A clear touch guard, 4 mm thick, hangs in front of the live parts of a switchgear cabinet. Four of these parts hold it off the side walls, two on each side. The datum is the centre of a guard hole, in the guard's rear face.

- The guard hole is 7 mm in diameter, 49 mm from the wall's inner face. The guard's edge is 30 mm from the wall.
- The guard goes on last, from the front. Nobody can reach behind it, and it must come off again with one spanner.
- The wall carries an M6 stud at the height of the hole, 14 mm in front of the datum. It stands 14 mm out of the wall, on a foot 7.5 mm in diameter and 1 mm high.
- The same part should fit the left and the right wall.
- The guard weighs about 1.6 kg.
- Dry indoor air, up to 40 °C.
- 2,400 a year.

With 1.6 kg on four brackets, each carries only 1.6 x 9.81 / 4 = 4 N. A simple angle of 2 mm galvanised sheet, cut and folded once, is enough, and it needs no coating afterwards.

The long leg lies behind the guard. It spans the 49 mm from the wall to the guard's hole and runs 15 mm past it. A 6 mm hole there takes a self-clinching M6 stud that points forward, since no hand can hold a screw from behind.

The short leg lies on the wall and points forward through the gap beside the guard, where a spanner reaches its nut. It ends 25 mm in front of the guard's rear face, 11 mm beyond the wall stud's centre. Its hole is 8 mm, because a close hole for M6 would ride on the stud's 7.5 mm foot and hold the leg off the wall.

The bracket is 30 mm wide, with both holes on its middle line. Turned half round, it fits the other wall. The free corners of the long leg are rounded 3 mm.

CAD program (CadQuery, mm):

```python
"""Guard bracket. The origin is on the guard's stud; the short leg lies on the side wall."""

import cadquery as cq

WIDTH = 600
SHEET, BEND_R = 2, 2
WALL_X = WIDTH / 2 - SHEET
BRACKET_X = 249
BRACKET_W = 30
BRACKET_END = 15
BRACKET_LEG = 25
BRACKET_STUD = 14

wall = WALL_X - BRACKET_X
bend_x = wall - SHEET - BEND_R

bracket = (
    cq.Workplane("XZ")
    .moveTo(-BRACKET_END, -SHEET)
    .lineTo(bend_x, -SHEET)
    .tangentArcPoint((wall, BEND_R), relative=False)
    .lineTo(wall, BRACKET_LEG)
    .lineTo(wall - SHEET, BRACKET_LEG)
    .lineTo(wall - SHEET, BEND_R)
    .tangentArcPoint((bend_x, 0), relative=False)
    .lineTo(-BRACKET_END, 0)
    .close()
    .extrude(BRACKET_W / 2, both=True)
    .edges("|Z")
    .edges("<X")
    .fillet(3)
)

stud_hole = cq.Workplane("XY").circle(6 / 2).extrude(SHEET, both=True)
wall_hole = (
    cq.Workplane("YZ")
    .workplane(offset=wall - SHEET)
    .center(0, BRACKET_STUD)
    .circle(8 / 2)
    .extrude(SHEET)
)

result = bracket.cut(stud_hole).cut(wall_hole)
```
